A van's rigid rear axle may roll by 8.5° each way. This piece resists the roll: it turns in two bushes on the frame, and its ends are linked to the axle.

Datum: the middle of the bushes' common axis.

- Bushes: split rubber-like blocks 40 mm long, 190 either side of the middle, in clamps 42 mm square inside. Their bore will be made to suit you.
- Links: one each side. The ball's centre lies 345 from the bush axis and 304.5 from the middle. Its M12 stud points toward the middle, with a shoulder 17 from the ball and 26 mm of thread beyond. At half load the link hangs upright from there to the axle, and the line from the bush axis to the ball rises 26° from level.
- Frame gussets stand 313 either side of the middle.
- Wanted: about 12 kN m per radian of axle roll. At full roll each link then carries 3 kN.

Open to stones, water and salt. 1,000 a year.

A single bent bar can be spring and levers at once. The links pull upright on legs that rise by 26°, so their lever is 345 mm x cos 26° = 310 mm.

The bar is 23 mm thick. With 3 kN on each link its ends move 46 mm, 34 by twist and 12 by bending. That is 0.151 rad of roll for 2 x 3 kN x 304.5 mm = 1.83 kN m, or about 12 kN m per radian. A 25 mm bar is too stiff: its ends move only 33 mm, which makes about 17 kN m per radian, and at full roll each link carries 4.1 kN instead of 3.

At full roll each leg twists the middle with 3 kN x 310 mm = 930 N m, which is 389 MPa. Where a leg runs into its bend, 285 mm from the link, bending gives 643 MPa, and somewhat more inside the bend. So it is 42CrMo4, bent soft and then hardened to 42 HRC. Paint keeps water and salt off it.

The legs stand 276 mm either side of the middle, with bends of R60. Each end is hammered flat to 9.2 mm, flush with the bar's outer side at 287.5 mm. That is just where the link's shoulder seats, and it leaves thread for a nut. The flat is 50 mm long and 45 high, with a 12.5 mm hole. The bar clears the gussets by 25 mm.

The stiffness is an estimate and should be measured on the first bars.

CAD program (CadQuery, mm):

```python
"""Stabiliser bar."""

import cadquery as cq

PIVOT_HOLE = 12.5
BAR_D = 23
BAR_Y = 276
BAR_LEG = 345
BAR_R = 60
BAR_FLAT = 50
BAR_TIP = 22
FAR = 5000

BAR_FLAT_T, BAR_OUT = 0.4 * BAR_D, BAR_Y + BAR_D / 2

root = BAR_LEG + BAR_TIP - BAR_FLAT
blend = root - 1.2 * BAR_D

path = (
    cq.Workplane("XY")
    .moveTo(blend, -BAR_Y)
    .lineTo(BAR_R, -BAR_Y)
    .tangentArcPoint((0, -BAR_Y + BAR_R), relative=False)
    .lineTo(0, BAR_Y - BAR_R)
    .tangentArcPoint((BAR_R, BAR_Y), relative=False)
    .lineTo(blend, BAR_Y)
)
bar = (
    cq.Workplane("YZ", origin=(blend, 0, 0))
    .moveTo(-BAR_Y, 0)
    .circle(BAR_D / 2)
    .sweep(path)
)

for side in (-1, 1):  # ends hammered flat
    flat_y = side * (BAR_OUT - BAR_FLAT_T / 2)
    neck = (
        cq.Workplane("YZ", origin=(root, 0, 0))
        .moveTo(flat_y, 0)
        .rect(BAR_FLAT_T, 1.96 * BAR_D)
        .workplane(offset=blend - root)
        .moveTo(side * BAR_Y, 0)
        .circle(BAR_D / 2)
        .loft()
    )
    flat = (
        cq.Workplane("YZ", origin=(root, 0, 0))
        .moveTo(flat_y, 0)
        .rect(BAR_FLAT_T, 1.96 * BAR_D)
        .extrude(BAR_FLAT)
    )
    bar = bar.union(neck).union(flat)

pivot_holes = (
    cq.Workplane("XZ")
    .moveTo(BAR_LEG, 0)
    .circle(PIVOT_HOLE / 2)
    .extrude(FAR, both=True)
)

result = bar.cut(pivot_holes)
```
